Dust must not get into a camera housing at the joint between its open end and a flat cover, and this part seals that joint. The end face is 144 x 82 mm with 5 mm outer corners; its walls are 4 mm thick at the sides and 2 mm at top and bottom, and solid corners reach 11 mm in from the sides and 12 mm from top and bottom. Four M4 screws stand 65.5 mm to each side and 34.5 mm above and below the centre, each through a steel shim 8 mm across and 1 mm thick that fixes the gap; indoor air, 200 pieces a year.

The shims fix the gap at 1 mm, so the free choice is how thick the foam starts. At 1.5 mm it is squeezed by a third, which closes it against dust and leaves the screws clamping metal.

The outline follows the end face, with strips of 4 mm at the sides and 2 mm at top and bottom. A band that narrow has no stiffness, so it is glued to the housing before the cover goes on.

Each corner has an 8.2 mm hole for the shim. If the foam followed the housing's solid corner, only 0.4 mm would be left at the hole's inner side. I let the corners reach up to 1.7 mm further in, which leaves about 2 mm.

It is laser-cut from sheet foam, so it needs no die.

CAD program (build123d, mm):

```python
"""Head gasket."""

import math
from build123d import *

BOTH = (1, -1)
HEAD_X = 72
HEAD_Z = 41
HEAD_R = 5
HEAD_SIDE = 4
HEAD_ROOF = 2
CORNER_X = 65.5
CORNER_Z = 34.5
GASKET_FREE = 1.5
SHIM_D = 8


def seat(point, normal, across=None):
    """A place on a face, with z pointing out of it."""
    return Plane(origin=point, x_dir=across, z_dir=normal).location


def four(x, y, z, normal=(0, 0, 1), centre=(0, 0)):
    return [seat((centre[0] + a * x, centre[1] + b * y, z), normal) for a in BOTH for b in BOTH]


def shifted(points, by, closed):
    """Each corner moved so that the sides lie further to the left; with the sense of its turn."""
    flat, out = [Vector(p[0], p[1]) for p in points], []
    for k, p in enumerate(flat):
        a = (p - flat[k - 1] if closed or k else flat[1] - p).normalized()
        b = (flat[(k + 1) % len(flat)] - p).normalized() if closed or k < len(flat) - 1 else a
        q = p + Vector(-a.Y - b.Y, a.X + b.X) * (by / (1 + a.dot(b)))
        out.append((q.X, q.Y, a.cross(b).Z))
    return out


def outline(points, grow=0):
    """A closed sketch through corners (x, y), (x, y, radius) or (x, y, -chamfer); one that runs anticlockwise can be grown all round."""
    if grow:
        points = [(x, y, p[2] + math.copysign(1, turn) * grow if len(p) > 2 else 0) for p, (x, y, turn) in zip(points, shifted(points, -grow, True))]
    flat, corners = [Vector(p[0], p[1]) for p in points], []
    for k, p in enumerate(flat):
        size = points[k][2] if len(points[k]) > 2 else 0
        a, b = (flat[k - 1] - p).normalized(), (flat[(k + 1) % len(flat)] - p).normalized()
        half = math.radians(a.get_angle(b)) / 2
        leg = size / math.tan(half) if size > 0 else -size
        corners.append((p + a * leg, p + (a + b).normalized() * (size / math.sin(half) - size) if size > 0 else None, p + b * leg))
    with BuildSketch() as sketch:
        with BuildLine():
            for (_, _, last), (start, middle, end) in zip(corners[-1:] + corners, corners):
                if (start - last).length > 1e-6:
                    Line(last, start)
                if middle is not None:
                    ThreePointArc(start, middle, end)
                elif (end - start).length > 1e-6:
                    Line(start, end)
        make_face()
    face = sketch.face()
    return face if face.normal_at().Z > 0 else -face


def rectangle(x0, x1, y0, y1, corner=0):
    return outline([(x0, y0, corner), (x1, y0, corner), (x1, y1, corner), (x0, y1, corner)])


def prism(sketch, plane, start, end, mode=Mode.ADD, taper=0):
    """Extrudes a sketch along the plane's normal, from start to end."""
    extrude(plane.offset(start) * sketch, abs(end - start), plane.z_dir * math.copysign(1, end - start), taper=taper, mode=mode)


def drill(places, d, depth, start=0):
    """Plain holes from start to depth under each seat."""
    with Locations(*within_each(places, Pos(0, 0, -(start + depth) / 2))):
        Cylinder(d / 2, depth - start, mode=Mode.SUBTRACT)


def within_each(places, move):
    return [p * move for p in places]


def head_outline():
    return rectangle(-HEAD_X, HEAD_X, -HEAD_Z, HEAD_Z, HEAD_R)


def head_corners(wide=4.5, high=5.5, r=4):
    """Outline of the opening. The preset sizes give the housing's hollow; the foam gets larger corners."""
    x, z, cx, cz = HEAD_X - HEAD_SIDE, HEAD_Z - HEAD_ROOF, CORNER_X - wide, CORNER_Z - high
    corner = [(x, cz, 1.5), (cx, cz, r), (cx, z, 1.5)]
    return [(a * px, b * pz, r) for a, b in ((1, 1), (-1, 1), (-1, -1), (1, -1)) for px, pz, r in corner[:: a * b]]


with BuildPart() as gasket:
    prism(head_outline() - outline(head_corners(6.2, 6.2, 6)), Plane.XY, 0, GASKET_FREE)
    drill(four(CORNER_X, CORNER_Z, GASKET_FREE), SHIM_D + 0.2, GASKET_FREE)

result = gasket.part
```
